The drive end of a belt slide needs a block that joins motor and rail bed; 100 a year. The datum is the motor's axis on its mounting face: x away from the travel, y inward, z up. The motor has the NEMA 17 face: 22 mm pilot, four M3 on 31 mm square. Its pulley, 22 mm across, has its belt, 6 mm wide, at y = 14.8; the belt runs leave toward -x at z = ±9.5. The bed ends at x = -30, with M3 threads at y = 7.8 and 21.8, z = -6.5. Rail and carriage pass 8 mm beyond that end, between y = 4.8 and 25.8 and z = -3 and 14. There a rubber buffer on the block, at y = 29.3 and z = 1.5, meets the carriage, which goes on only as far as the rubber gives. A floor lies at z = -19, with M3 screws at x = -25, y = 7.3 and 22.3. The far wall is at y = 33.1. Covers rest at x = 21.8 and z = 21, and toward the bed at z = 10.8. Their M2 screws stand on the top at x = ±16.5, y = 19.8, on the end at y = 25.8, z = -14.5, and toward the bed at x = -27, y = 2.3 and 30.3. The belt pulls with 28 N at rest.

One block sets pulley to rail, so it is milled from 6061 bar; a casting die wouldn't pay at 100 a year.

A 4 mm wall takes the motor, with a 22.2 mm bore for the pilot. Behind it a pocket 35.4 mm wide, open below, holds the pulley; round ways of 6.4 mm in its corners clear the motor screws' heads.

Toward the bed 12.3 mm of metal remains. Two screws pass through it into the bed's end, and two 6.2 mm holes in the opposite wall let screws and key in. Two threads below take the floor's screws.

A window 22 mm wide and 17.5 high lets rail, carriage and upper belt run in. An 8 mm way below it passes the returning belt.

The top steps down to z = 10.8 near the bed for the lower covers. M2 threads hold the covers, and a small hole in the face toward the travel takes a push-in buffer. The block is anodised black.

The part in CadQuery (millimetres):

```python
"""Drive housing.

x starts at the motor's axis, as in the brief; y starts 3.7 outside the motor's mounting face, and z 21 under its axis.
So the brief's y is this y less 3.7, and its z is this z less 21.
MODULE_L, MOTOR_X, HOOD_X, LIP_SCREW_X, BED_X1 and HOUSING_SCREW_X are counted from the slide's other end: less 397 they are the brief's x.
"""

import cadquery as cq

CLEAR = {2: 2.4, 2.5: 2.9, 3: 3.4, 5: 5.5}  # clearance holes
UNC_4 = 2.845  # 4-40 UNC; this block has no such thread
PITCH = {2: 0.4, 2.5: 0.45, UNC_4: 0.635, 3: 0.5, 5: 0.8}
MOUTH = {2: 2.4, 3: 3.6}  # chamfer at the start of a thread
TAP_RUN_OUT = 2  # drilled beyond the thread in a blind hole
BREAK = 0.3
MODULE_L, MODULE_W, MODULE_H = 420, 40, 33
AXIS_Y, AXIS_Z = 18.5, 21  # plane of rail and belt; height of the pulleys' axes
MOTOR_X = 397
COVER_T = 1.2
HOOD_X = 374
HOOD_H = 43.2
SEAM = 0.3  # gap between folded edges; where two bends meet the corner is relieved
PLAY = 0.5  # clearance round whatever stands in or on a folded piece
LIP_SCREW_X = 370
LIP_SCREW_YS = (6, 34)
HOOD_SCREW_SPAN, HOOD_SCREW_Y, HOOD_END_SCREW = 33, 23.5, (29.5, 6.5)
CHANNEL_T = 2  # thickness of the floor and the walls
WALL_Y = COVER_T + CHANNEL_T
INNER_Y0, INNER_Y1 = WALL_Y + PLAY, MODULE_W - WALL_Y - PLAY  # the block's two sides, between the walls
UNDER_Z = MODULE_H - COVER_T
CORNER = 1.2  # chamfer that clears the bends between the floor and the walls
FLOOR_YS = (11, 26)  # screws through the floor
BED_X1 = 367
TUNNEL_W = 8
BED_LEG_Y = 7
BED_LEG_YS = (AXIS_Y - BED_LEG_Y, AXIS_Y + BED_LEG_Y)
HOUSING_TIE_Z = 14.5
TIE_WAY = 6.2
BUFFER_STEM_L = 3
BUFFER_HOLE = 2.5
BUFFER_Y = 33
HOUSING_BUFFER_Z = 22.5
MOTOR_HOLES = 31
HOUSING_X0, HOUSING_X1 = BED_X1 - MOTOR_X, MODULE_L - COVER_T - MOTOR_X
HOUSING_STEP, HOUSING_TOP = HOOD_X + COVER_T + SEAM - MOTOR_X, HOOD_H - COVER_T
HOUSING_WALL, POCKET_HALF, POCKET_R, EAR_D, PILOT_BORE = 4, 17.7, 5.5, 6.4, 22.2
WINDOW_Y0, WINDOW_Y1, WINDOW_Z0, WINDOW_Z1, WINDOW_R, WINDOW_L = 8, 30, 17.5, 35, 3, 13  # for the belt, the rail's end and the carriage's nose; the returning belt's way runs on below it
HOUSING_SCREW_X, HOUSING_TAP, LEDGE_CHAMFER = 372, 7, 0.8
X, Y, Z = cq.Vector(1, 0, 0), cq.Vector(0, 1, 0), cq.Vector(0, 0, 1)


def on(point, normal):
    """A place on a face: z points out of it."""
    return cq.Plane(point, Y if abs(normal.x) else X, normal).location


def block(x0, x1, y0, y1, z0, z1):
    """A box from its limits."""
    return cq.Workplane("XY").box(x1 - x0, y1 - y0, z1 - z0, centered=False).translate((x0, y0, z0))


def bore(d, depth, sink=0):
    """What a drill takes away under a face, with its point and a 90 degree countersink."""
    r, s = d / 2, max(sink, d) / 2
    points = [(0, 0), (0, -depth - 0.6 * r), (r, -depth), *([(r, r - s)] if sink else []), (s, 0)]
    return cq.Workplane("XZ").polyline(points).close().revolve(360, (0, 0, 0), (0, 1, 0)).val()


def plain(places, d, depth, sink=0):
    hole = bore(d, depth, sink)
    return cq.Workplane("XY").newObject([hole.moved(p) for p in places])


def tapped(places, size, depth, blind=False):
    """The cutters for tapped holes; threads stand at their major diameter."""
    holes = plain(places, size, depth, MOUTH[size])
    if blind:
        holes = holes.add(plain(places, size - PITCH[size], depth + TAP_RUN_OUT))
    return holes


HOUSING_SCREWS = [(HOUSING_SCREW_X, y) for y in FLOOR_YS]
MOTOR_SCREWS = [(x * MOTOR_HOLES / 2, z * MOTOR_HOLES / 2) for x in (-1, 1) for z in (-1, 1)]
HOOD_XS = (-HOOD_SCREW_SPAN / 2, HOOD_SCREW_SPAN / 2)


def left_of(spots, x):
    return [on((x, y, z), -X) for y, z in spots]


def right_of(spots, x):
    return [on((x, y, z), X) for y, z in spots]


def above(spots, z):
    return [on((x, y, z), Z) for x, y in spots]


def below(spots, z=0):
    return [on((x, y, z), -Z) for x, y in spots]


HOUSING_TIES = [(y, HOUSING_TIE_Z) for y in BED_LEG_YS]

housing = (
    block(HOUSING_X0, HOUSING_X1, INNER_Y0, INNER_Y1, CHANNEL_T, HOUSING_TOP)
    .edges(">X and >Z").fillet(1.5)
    .edges("|X and <Z").chamfer(CORNER)
    .cut(block(HOUSING_X0, HOUSING_STEP, 0, MODULE_W, UNDER_Z, UNDER_Z + HOOD_H))  # ledge for the covers' lips
    .faces(">Z").edges("<X").chamfer(LEDGE_CHAMFER)
)

# room for the pulley and the motor's screws, open below
pocket = (
    block(-POCKET_HALF, POCKET_HALF, INNER_Y0 + HOUSING_WALL, INNER_Y1, -2 * POCKET_R, AXIS_Z + POCKET_HALF)
    .edges("|Y").fillet(POCKET_R)
)
ears = (
    cq.Workplane("XZ", origin=(0, INNER_Y1, AXIS_Z))
    .pushPoints(MOTOR_SCREWS).circle(EAR_D / 2)
    .extrude(INNER_Y1 - INNER_Y0 - HOUSING_WALL)
)
housing = housing.cut(pocket).cut(ears)

housing = (
    housing.copyWorkplane(cq.Workplane("XZ", origin=(0, INNER_Y0, AXIS_Z)))
    .pushPoints([(0, 0)]).cskHole(PILOT_BORE, PILOT_BORE + 2 * BREAK, 90, depth=HOUSING_WALL)
    .pushPoints(MOTOR_SCREWS).hole(CLEAR[3], HOUSING_WALL)
)

window = (
    block(HOUSING_X0, HOUSING_X0 + WINDOW_L, WINDOW_Y0, WINDOW_Y1, WINDOW_Z0, WINDOW_Z1)
    .edges("|X").fillet(WINDOW_R)
)
tunnel = block(HOUSING_X0, HOUSING_X0 + WINDOW_L, AXIS_Y - TUNNEL_W / 2, AXIS_Y + TUNNEL_W / 2, 0, WINDOW_Z0)
ties = (
    cq.Workplane("YZ", origin=(HOUSING_X0, 0, 0))
    .pushPoints(HOUSING_TIES).circle(CLEAR[3] / 2).extrude(WINDOW_L)
)
housing = housing.cut(window).cut(tunnel).cut(ties)

result = (
    housing
    .cut(tapped(below([(x - MOTOR_X, y) for x, y in HOUSING_SCREWS], CHANNEL_T), 3, HOUSING_TAP, True))
    .cut(tapped(above([(LIP_SCREW_X - MOTOR_X, y) for y in LIP_SCREW_YS], UNDER_Z), 2, 4, True))
    .cut(tapped(above([(x, HOOD_SCREW_Y) for x in HOOD_XS], HOUSING_TOP) + right_of([HOOD_END_SCREW], HOUSING_X1), 2, 4.5))
    .cut(plain(right_of(HOUSING_TIES, HOUSING_X1), TIE_WAY, HOUSING_X1 - POCKET_HALF))
    .cut(plain(left_of([(BUFFER_Y, HOUSING_BUFFER_Z)], HOUSING_X0), BUFFER_HOLE, BUFFER_STEM_L + 0.5))
)
```
